Motor leads come up out of a robot's turret on its upright axis and need a roof against weld spatter. Please design that roof; a separate panel will close its rear end.

Coordinates are x forward, y left, z up, from the axis and the base's mounting face. The leads form a bundle about 25 mm thick. It rises to z 446, turns back, and leaves downward past x -84, y -44, z 386. A rubber flap will cover that exit.

On the left stands the flat side of a motor cover, its face at y 36, reaching up to z 644. On the right is an iron cheek with its inner face at y -44. The cheek's upper edge slopes from z 450 at x -6 down to 422 at x -42. In front, a round gearbox housing begins at about x 45, and two leads branch off forward to a motor, below z 435 as far as the housing. The space between is open from above. Your piece becomes part of the motor cover and lifts off upward with it. Quantity: 400 a year.

One strip of sheet can be both roof and right-hand wall. It starts at the motor cover's face, runs level at z 548, and turns down through two 45° bends to a wall at y -40. That leaves 4 mm to the cheek, so the hood lifts straight out, and about 90 mm above the bundle.

The strip is 110 wide, from x -80 to 30. Its wall ends at z 466 towards the rear, where the bundle passes out underneath. Further forward, from x -36, a skirt goes on down to z 405 and laps behind the cheek's sloping edge, so level spatter is stopped there. The lap is 45 mm at x -6 and about 20 at x -36. A skirt that stopped at z 425 would lap by under 2 at that end, across a gap of 4, and sparks that fall at 25° or steeper would get in.

On the axis the bundle reaches x 12.5, so a roof that ended at x 6 would leave 6.5 mm of it bare. Strip and skirt therefore run on to x 30, and a front panel is welded in there, from the roof down to z 440, just above the two leads that go forward. The level roof alone runs on past this panel, or those two leads would be bare from above for 15 mm and more. Its slanting front edge follows the housing at a gap of under 3 mm. The housing falls away above the roof, so the hood still lifts straight out.

It carries no load, so 2 mm DC01 is enough. Skirt and wall lie in one plane, so they and the roof are one laser-cut blank with two folds of 3 mm inside radius; the front panel is a second, flat one. The roof's straight edge and the panel's left edge butt against the motor cover and are welded there; powder coating follows.

The part in CadQuery (millimetres):

```python
"""Cable hood."""

import math
import cadquery as cq

DECK_SIDE = 182
SHEET = 2
BEND = 3
COVER_SIDES = (38, DECK_SIDE)
HOOD_PATH, HOOD_SPAN = [(-40, 466), (-40, 528), (-20, 548), (COVER_SIDES[0] - SHEET, 548)], (-80, 30)
HOOD_SKIRT = [(-36, 405), (HOOD_SPAN[1], 405), (HOOD_SPAN[1], HOOD_PATH[0][1]), (-36, HOOD_PATH[0][1])]
HOOD_PANEL = [(-39, 440), (-39, 527), (-19, 547), (36, 547), (36, 440)]  # (y, z) of the front panel, drawn halfway into wall and roof, where its welds lie
HOOD_BROW = [(HOOD_SPAN[1], -17), (50, -17), (61, 36), (HOOD_SPAN[1], 36)]  # (x, y) of the level roof past the panel; its front edge follows the housing

# Inner face of the folded sheet, from wall to roof
(wall, foot), (_, low), (high, roof), (end, _) = HOOD_PATH
shift = SHEET * math.tan(math.radians(45 / 2))
inside = [(wall + SHEET, foot), (wall + SHEET, low - shift), (high + shift, roof - SHEET), (end, roof - SHEET)]

hood = (
    cq.Workplane("YZ", origin=(HOOD_SPAN[0], 0, 0))
    .polyline(HOOD_PATH + inside[::-1])
    .close()
    .extrude(HOOD_SPAN[1] - HOOD_SPAN[0])
)
middle = sum(HOOD_SPAN) / 2
for corners, radius in ((HOOD_PATH[1:3], BEND + SHEET), (inside[1:3], BEND)):
    for y, z in corners:
        hood = hood.edges("|X").edges(cq.selectors.NearestToPointSelector((middle, y, z))).fillet(radius)

skirt = (
    cq.Workplane("XZ", origin=(0, wall + SHEET, 0))
    .polyline(HOOD_SKIRT)
    .close()
    .extrude(SHEET)
    .edges("|Y")
    .edges("<Z")
    .fillet(4)
)
panel = cq.Workplane("YZ", origin=(HOOD_SPAN[1] - SHEET, 0, 0)).polyline(HOOD_PANEL).close().extrude(SHEET)
brow = cq.Workplane("XY", origin=(0, 0, roof - SHEET)).polyline(HOOD_BROW).close().extrude(SHEET)

result = hood.union(skirt).union(panel).union(brow)
```
